A plastic cap closes the end of a cylindrical robot joint along a plane that slants by 20° to the joint's axis. Dust and splashing water must stay out (IP54).

- 600 seals a year.
- Housing rim: 149.5 mm outside and 139.5 inside, measured square to the axis, cut by the slanted plane.
- The cap has a rebate over this rim, 148.7 mm in diameter square to the axis. Its floor lies 2 mm above the rim, square to the seam, and reaches in to the cap's bore of 144.4 mm.
- Six screws press the cap down with about 150 N in all. The cap is plastic and must not be bent.
- The cap comes off for service, and the seal should be cheap to replace.
- Nothing may hang into the joint, where wires pass.

A slanted cut through a round rim is an ellipse, so the seal is cut as one and lies flat without being stretched. It measures 157.6 × 148.1 mm outside and 148.5 × 139.5 inside. The inner edge follows the housing's wall; the outer one keeps 0.3 mm from the rebate.

The cap presses on the outer 1.8 mm of the seal, about 900 mm². With 150 N, only 170 kPa is available there. Solid rubber would hardly give, so I use soft closed-cell EPDM foam, which doesn't soak up water. It is 3 mm thick and is squeezed by a third, to 2 mm. The foam's grade must reach that below 170 kPa, which is to be tested.

Die cutting from sheet needs only a simple knife, and the part has no other features.

The part in CadQuery (millimetres):

```python
"""Large gasket."""

import math
import cadquery as cq

SLANT = 20  # of the cap's seam
GASKET = 3
CAP_REBATE = 0.4

d = 149.5  # goes between the jaws of a 150 vise
wall = 5
r = d / 2


def seam_ellipse(r):
    return r / math.cos(math.radians(SLANT)), r


def gasket_rims(r, wall):
    """Half axes of its outer and inner edge."""
    return seam_ellipse(r - CAP_REBATE - 0.3), seam_ellipse(r - wall)


outer, inner = gasket_rims(r, wall)
result = cq.Workplane("XY").ellipse(*outer).ellipse(*inner).extrude(GASKET)
```
